- Backbone of a covered linear axis, bolted to a flat deck; it holds a guide rail and joins two end blocks.
- Datum: driven end face (x), centre line (y), underside (z). The far block starts at x = 690.
- Rail: 15 wide, 680 long, centred at x = 345, y = -22, foot at z = 10; M4 at 60 pitch. It must lie straight.
- Ball screw axis: y = 16, z = 23. The nut's carrier sweeps y = -1 to 33, down to z = 7.5.
- End blocks: 100 wide; M4 at y = ±38 and 4 mm dowels at y = ±45, all at z = 6.5.
- Side covers stand on it at z = 28 and take M4 screws at z = 36.
- Deck: M5 at x = 35, 235, 435, 635, y = ±38; 4 mm pins at x = 135 and 535, y = 38.
- Position sensors with M3 screws must shift along the outside.
- Thrust 650 N along the screw; weight up to 150 N.
- 120 a year.

Everything but the holes is constant along 690 mm, so the base is an extrusion in 6063-T6. It is a channel 100 wide and 28 high with 8.5 mm walls.

The floor is 6 mm, which leaves 1.5 mm under the nut's carrier. It thickens to 12 mm along both sides, where the deck screws and end screws need thread. The rail lies on a seat at z = 10 against a shoulder 2 mm high. An extruded face isn't straight enough for a rail, so seat and shoulder carry 0.5 mm of stock and are milled in one set-up with both ends.

A groove in each wall takes M3 square nuts, so sensors slide to any place.

The end screws share the thrust with those in the covers: 650 x 13 / 29.5 = 286 N on the lower pair. The screw nearer to the thrust takes 286 x 54 / 76 = 203 N, which M4 threads 10.5 mm deep carry easily.

The model, in FreeCAD:

```python
"""Y base. Its driven end face, the brief's x = 0, is at x = 25 here; y and z are the brief's."""

import FreeCAD as App
import Part
from FreeCAD import Vector

UP = Vector(0, 0, 1)
DOWN = Vector(0, 0, -1)
RIGHT = Vector(1, 0, 0)
LEFT = Vector(-1, 0, 0)
PITCH = {3: 0.5, 4: 0.7, 5: 0.8, 6: 1, 8: 1.25, 10: 1.5}
DOWEL = 4  # H7 holes: for m6 pins in the ends, for slotted spring pins in the underside
LEAD_IN = 0.5


def grid(xs, ys):
    return [(x, y) for x in xs for y in ys]


def both(a):
    return (-a, a)


def row(count, pitch, middle=0):
    return [middle + (k - (count - 1) / 2) * pitch for k in range(count)]


MOD_W = 100
BASE_H = 28
BASE_FLOOR = 6
BASE_WALL = 8.5
BASE_BOSS = 12
LENGTH = {"Y": 730, "X": 690}
DRIVE_T, END_T = 25, 15
GROOVE_Z = 17
BASE_PORTS = grid(both(38), [6.5])
END_DOWELS = grid(both(45), [6.5])
RAIL_Y = -22
RAIL_Z = 10
RAIL_PITCH = 60
RAIL_SEAT = (RAIL_Y - 7.5, RAIL_Y + 9)
RAIL_L = {"Y": 680, "X": 640, "Idler": 620}
MOUNT_Y = 38
MOUNTS = {"Y": (60, 260, 460, 660), "X": (48, 98, 594, 644)}
BASE_DOWELS = [(160, MOUNT_Y), (560, MOUNT_Y)]


def level(spots, z):
    return [Vector(x, y, z) for x, y in spots]


def side(spots, x):
    return [Vector(x, y, z) for y, z in spots]


def drilled(part, d, spots, way, depth):
    return part.cut([Part.makeCylinder(d / 2, depth, spot, -way) for spot in spots])


def sunk(part, d, mouth, spots, way):
    return part.cut([Part.makeCone(mouth / 2, d / 2, (mouth - d) / 2, spot, -way) for spot in spots])


def tapped(part, size, spots, way, depth, blind=True):
    part = drilled(part, size, spots, way, depth)
    if blind:
        part = drilled(part, round(size - PITCH[size], 1), spots, way, depth + 3 * PITCH[size])
    return part


def seat(part, d, spots, way, depth):
    """A reamed or bored hole with its lead-in."""
    part = drilled(part, d, spots, way, depth)
    return sunk(part, d, d + 2 * LEAD_IN, spots, way)


def outline(points):
    return Part.Face(Part.makePolygon([*points, points[0]]))


def rail_holes(length, middle=0):
    return row((length - 20) // RAIL_PITCH + 1, RAIL_PITCH, middle)


def module_middle(axis):
    return (DRIVE_T + LENGTH[axis] - END_T) / 2


def base_section():
    """The extrusion: a channel with a groove for M3 square nuts in each wall."""
    half, inner = MOD_W / 2, MOD_W / 2 - BASE_WALL
    groove = [(half - deep, GROOVE_Z + high) for deep, high in ((0, -1.7), (1.5, -1.7), (1.5, -2.9), (5.5, -2.9), (5.5, 2.9), (1.5, 2.9), (1.5, 1.7), (0, 1.7))]
    wall = [(half, 0), *groove, (half, BASE_H), (inner, BASE_H), (inner, BASE_BOSS)]
    floor = [(33.5, BASE_BOSS), (33.5, BASE_FLOOR), (RAIL_SEAT[1], BASE_FLOOR), (RAIL_SEAT[1], RAIL_Z), (RAIL_SEAT[0], RAIL_Z), (RAIL_SEAT[0], BASE_BOSS)]
    return wall + floor + [(-y, z) for y, z in wall[::-1]]


axis = "Y"

end = LENGTH[axis] - END_T
base = outline(side(base_section(), DRIVE_T)).extrude(RIGHT * (end - DRIVE_T))
base = tapped(base, 4, [Vector(x, RAIL_Y, RAIL_Z) for x in rail_holes(RAIL_L[axis], module_middle(axis))], UP, RAIL_Z, blind=False)
base = tapped(base, 5, level(grid(MOUNTS[axis], both(MOUNT_Y)), BASE_BOSS), UP, BASE_BOSS, blind=False)
base = seat(base, DOWEL, level(BASE_DOWELS, 0), DOWN, BASE_BOSS)
for x, way in ((DRIVE_T, LEFT), (end, RIGHT)):  # both ends are milled square to the rail's seat; the pins go 7 deep, so the last 2 of their holes needn't be reamed
    base = tapped(base, 4, side(BASE_PORTS, x), way, 10.5)
    base = seat(base, DOWEL, side(END_DOWELS, x), way, 9)

result = base
Part.show(result)
```
